This is the pressure-tight wall of a small recovery beacon, which rides on a seafloor lander down to 300 m (3.0 MPa outside, air inside).

- A plug cap closes each end: Ø71.8, 22 mm long, with an Ø82 lip that bears on the tube's end, except beyond two flats 37.5 mm from the axis. Its two O-rings, of 2.5 mm cord and 73 mm across until they are squeezed, lie between 9 and 19 mm from that end and need a 72 H7 bore.
- Three M4 set screws hold each cap, 5 mm from the end, at 60°, 180° and 300°. They must be reached from outside.
- The O-rings must not be cut on their way in.
- Inside stands a tray of Ø68, with electronics up to 90 mm high between the caps.
- The crew must see water inside without opening it.
- A hose clamp grips one of the tubes near its foot. The other stands in a grey PVC sleeve of 83 mm bore, which hides its lowest 68 mm.

Eight are needed a year.

To show water inside, the wall must be clear, so I take cast acrylic tube, Ø82 outside and Ø70 inside, and turn only what the caps need. For the tube in the sleeve that isn't enough: the sleeve hides the lowest 46 mm of the room between the caps, and water can lie there unseen. So I ask the sleeve's designer for a sight slot, 10 mm wide, on the side that faces out from the lander, from the sleeve's rim down to 37 mm above its underside. That is 2 mm below the lower cap's inner end, so the slot shows the room down to its floor. Both tubes stay alike.

The length is 140 mm: two caps at 22 mm leave 96 mm, enough for 90 mm of electronics. Each end has a 72 mm seat to a depth of 24 mm, then a ramp back to the 70 mm bore.

The screw holes, 4.2 mm, lie on the O-rings' way in. There the bore is opened to 73.6 mm, so the rings pass the edges without touching. A 20° ramp then squeezes them into the seat. The holes are outside the seals, with sea on both sides.

The hoop stress is highest in the seat, where the wall is 5 mm: 2 × 3.0 × 41² / (41² − 36²) = 26 MPa. Mid-length it is 22 MPa. The caps press on the ends with 12 kN, about 18 MPa. Both are compression, which acrylic bears well, but each tube needs a pressure test.

The model, in build123d:

```python
"""Beacon tube."""

from build123d import *

seat_l = 24
grooves = (9.5, 15)
beacon_d = 82
beacon_bore = 72
beacon_l = 140
beacon_pins = (60, 180, 300)
beacon_pin_z = 5
beacon_pin_hole = 4.2
relief = 0.8
relief_l = 7.3
DOWN = (Align.CENTER, Align.CENTER, Align.MAX)
CUT = Mode.SUBTRACT


def radial(r, angle, z):
    """A place on a cylinder, its z pointing outward."""
    return Rot(0, 0, angle) * Pos(r, 0, z) * Rot(0, 90, 0)


def half_section(points):
    """A closed outline of (radius, z) points, to revolve about Z."""
    with BuildSketch(Plane.XZ) as s:
        Polygon(*points, align=None)
    return s.sketch


def seat_outline(bore, relieved=False):
    """A tube's H7 seal seat from its mouth inward, as (radius, depth): relief under any cross holes, 20 degree lead-in, seat, ramp to the stock bore."""
    r = bore / 2
    mouth = [(r + relief + 0.4, 0), (r + relief, 0.4), (r + relief, relief_l), (r, grooves[0])] if relieved else [(r + 0.7, 0), (r, 2)]
    return [*mouth, (r, seat_l), (r - 1, seat_l + 2)]


def housing_tube(od, bore, length, relieved=False):
    seat = seat_outline(bore, relieved)
    return half_section([(od / 2, 0), (od / 2, length), *[(r, length - z) for r, z in seat], *seat[::-1]])


with BuildPart() as p:
    revolve(housing_tube(beacon_d, beacon_bore, beacon_l, relieved=True), Axis.Z)
    with Locations([radial(beacon_d / 2, a, z) for a in beacon_pins for z in (beacon_pin_z, beacon_l - beacon_pin_z)]):
        Cylinder(beacon_pin_hole / 2, 8, align=DOWN, mode=CUT)

result = p.part
```
